- Collects the air from a centrifugal impeller and leads it to an outlet. Datum: the impeller's axis; heights from the glass the product works on.
- Impeller: 66 mm across, 25,000 rpm, counter-clockwise seen from the lid, front face at 21.5 mm. Its eye ring, 30 mm inside and 32.6 mm outside, reaches down to 19.4 mm.
- Below: a deck from 13 to 15 mm with a 32.4 mm hole for the inlet. A foam ring, 33 to 48 mm across, needs a flat face at 17 mm.
- Above: a lid with its flat face at 32.5 mm and a 16 mm outlet hole at (-45.4, 0). The lid clamps this part. A lip under it, 1.5 mm deep, fits inside this part's wall with 0.07 mm of play, save round the outlet, and so centres the part on the impeller.
- Four 7 mm posts stand at (±41, ±28).
- Ribs on the deck frame the part: 1.8 mm thick at y = 45.6 and y = -43, up to 29 mm, and 1.5 mm thick at x = ±57, up to 21 mm.
- Air: 2 l/s, 4.1 kPa, wet.
- 20,000 a year.

Leakage from the outlet back into the eye would cost suction, so the floor carries two round lips with the impeller's eye ring between them. The inner lip is 29.2 mm outside and the outer one 33.4 mm inside, which leaves 0.4 mm on either side of the ring.

The inlet narrows from 29.2 to 26 mm, and 2 l/s enters at 3.8 m/s. Its spigot, 32 mm across, ends level with the deck's underside.

The spiral is made of two half circles, of 37 and 41 mm radius. The space round the impeller grows from about 2 mm at the tongue to 10 mm, then runs off on a tangent to a round end under the outlet hole. The top is open and the lid closes it, so this ABS moulding with walls of about 1.8 mm draws straight out without slides.

CAD program (CadQuery, mm):

```python
"""Volute."""

import math
import cadquery as cq

DRAFT = 0.6
SEAM_Z = 13
EYE_D = 30
INLET_D = 26
SHROUD_Z = 21.5
EYE_RING_T = 1.3
EYE_GAP = 0.4
VOLUTE_Z, VOLUTE_T, VOLUTE_R, VOLUTE_STEP, OUTLET_W, OUTLET_X, OUTLET_D = 17, 1.8, 37, 2, 13, 27, 16
OUTLET_Y = OUTLET_W / 2 - VOLUTE_R - 3 * VOLUTE_STEP
VOLUTE_TURN = 180 - math.degrees(math.atan2(OUTLET_Y, OUTLET_X))
FAN_LID_Z = 32.5
SPIGOT_D = 32


def volute_room(height, grow=0.0):
    """A spiral of two half circles, and on its tangent the outlet, which ends under the lid's outlet hole."""
    small, large = VOLUTE_R + grow, VOLUTE_R + 2 * VOLUTE_STEP + grow
    half_w, outlet_r = OUTLET_W / 2 + grow, OUTLET_D / 2 + grow
    neck_x = OUTLET_X - math.sqrt(outlet_r**2 - half_w**2)
    tongue_y = OUTLET_Y + half_w
    tongue_x = math.sqrt(small**2 - (tongue_y - VOLUTE_STEP) ** 2)

    outline = (
        cq.Workplane("XY")
        .moveTo(0, VOLUTE_STEP + small)
        .threePointArc((-large, -VOLUTE_STEP), (0, -VOLUTE_STEP - large))
        .lineTo(neck_x, OUTLET_Y - half_w)
    )
    if tongue_x < neck_x:
        outline = (
            outline
            .threePointArc((OUTLET_X + outlet_r, OUTLET_Y), (neck_x, tongue_y))
            .lineTo(tongue_x, tongue_y)
        )
    else:
        # The outlet's round end runs straight into the spiral.
        dx, dy = OUTLET_X, OUTLET_Y - VOLUTE_STEP
        d = math.hypot(dx, dy)
        along = (small**2 - outlet_r**2 + d**2) / (2 * d)
        across = math.sqrt(small**2 - along**2)
        meet = ((along * dx - across * dy) / d, VOLUTE_STEP + (along * dy + across * dx) / d)
        outline = outline.threePointArc((OUTLET_X + outlet_r, OUTLET_Y), meet)

    return (
        outline
        .threePointArc((small, VOLUTE_STEP), (0, VOLUTE_STEP + small))
        .close()
        .extrude(height, taper=DRAFT)
        .rotate((0, 0, 0), (0, 0, 1), VOLUTE_TURN)
    )


def level(z, x=0, y=0):
    return cq.Workplane("XY", origin=(x, y, z))


floor, groove = VOLUTE_Z + VOLUTE_T, EYE_D + 2 * (EYE_RING_T + EYE_GAP)

volute = volute_room(FAN_LID_Z - VOLUTE_Z, VOLUTE_T + 0.1).translate((0, 0, VOLUTE_Z))
# fills the cleft behind the tongue
volute = volute.union(
    level(VOLUTE_Z, -VOLUTE_R - 0.4, -5.7).circle(2.4 / 2).extrude(FAN_LID_Z - VOLUTE_Z, taper=DRAFT)
)
# The room narrows downwards from the lid.
volute = volute.cut(volute_room(FAN_LID_Z - floor).mirror("XY").translate((0, 0, FAN_LID_Z)))
volute = volute.union(
    level(VOLUTE_Z).workplane(invert=True).circle(SPIGOT_D / 2).extrude(VOLUTE_Z - SEAM_Z, taper=1)
)

# The shroud's eye ring runs between two lips, as a labyrinth.
volute = (
    volute
    .union(level(floor).circle(EYE_D / 2 - EYE_GAP).extrude(SHROUD_Z + 0.3 - floor))
    .union(level(floor).circle(groove / 2 + 1.2).circle(groove / 2).extrude(SHROUD_Z - 0.6 - floor))
    .cut(level(SEAM_Z).circle(INLET_D / 2).extrude(SHROUD_Z + 1 - SEAM_Z))
    .cut(
        level(SEAM_Z)
        .circle(INLET_D / 2 + 1.6)
        .extrude(floor - SEAM_Z, taper=math.degrees(math.atan(1.6 / (floor - SEAM_Z))))
    )
)

result = volute
```
